Two of these pins join a patient hoist's winch to the steel yoke above it, so 1,000 are needed a year.

- Measured along the pin from its middle, the winch's two plates lie at 38 to 46 mm and the yoke's two legs at 47 to 52 mm, on both sides.
- The yoke's holes are 10 mm.
- The first pin is the winch's pivot, in 10 mm plate holes. It carries 1.05 kN, 1.55 kN at proof, and rocks very slightly as a load cell gives.
- The second pin passes through 13 mm plate holes without touching. If the load cell breaks, the winch drops onto it and it takes 1.2 kN with a jolt.
- Both must stay in place for the product's life, yet come out for service from either side.
- Dry indoor air, no lubrication.

One pin serves both places, and the catching place sets the strength. Each end carries half the load over 7.5 mm, from the middle of the plate to the middle of the leg. In steady load that is 610 N × 7.5 mm on a 10 mm pin, or 47 MPa. If the jolt is four times the load it becomes about 190 MPa, which toughened 42CrMo4 bears easily.

The pin is 9.95 mm across, so it slides in and the pivot can turn. It starts as sawn bright bar. The ends are turned, then the pin is toughened and ground centreless.

A head would let it out on one side only. Instead, each end has an 8 mm groove for an E-clip, 104.4 mm apart inside, which leaves 0.2 mm of play at each leg. The pin is 110.4 mm long, with chamfered ends to find the four holes.

The part in build123d (millimetres):

```python
"""Yoke pin."""

from build123d import *

SLIDE = 0.05
YOKE_T = 5
YOKE_Y = 47
PIN_D = 10
CLIPS = {6: (12, 0.7), 8: (16, 1)}  # DIN 6799 groove: outside, thickness


def rims(part, axis=Axis.Z):
    """The largest circle at each end of a round piece."""
    ends = part.edges().filter_by(GeomType.CIRCLE).group_by(axis)
    return [end.sort_by(SortBy.RADIUS)[-1] for end in (ends[0], ends[-1])]


def clip_groove(groove, shaft_d):
    """The groove of a DIN 6799 clip, from z = 0 up."""
    width = CLIPS[groove][1] + 0.05
    return Solid.make_cylinder(shaft_d, width) - Solid.make_cylinder(groove / 2, width)


YOKE_PIN_GRIP = 2 * (YOKE_Y + YOKE_T) + 0.4

with BuildPart() as part:
    Cylinder((PIN_D - SLIDE) / 2, YOKE_PIN_GRIP + 6)
    chamfer(rims(part), 0.6)
    for turn in (0, 180):
        add(Rot(turn, 0, 0) * Pos(0, 0, YOKE_PIN_GRIP / 2) * clip_groove(8, PIN_D), mode=Mode.SUBTRACT)

result = part.part
```
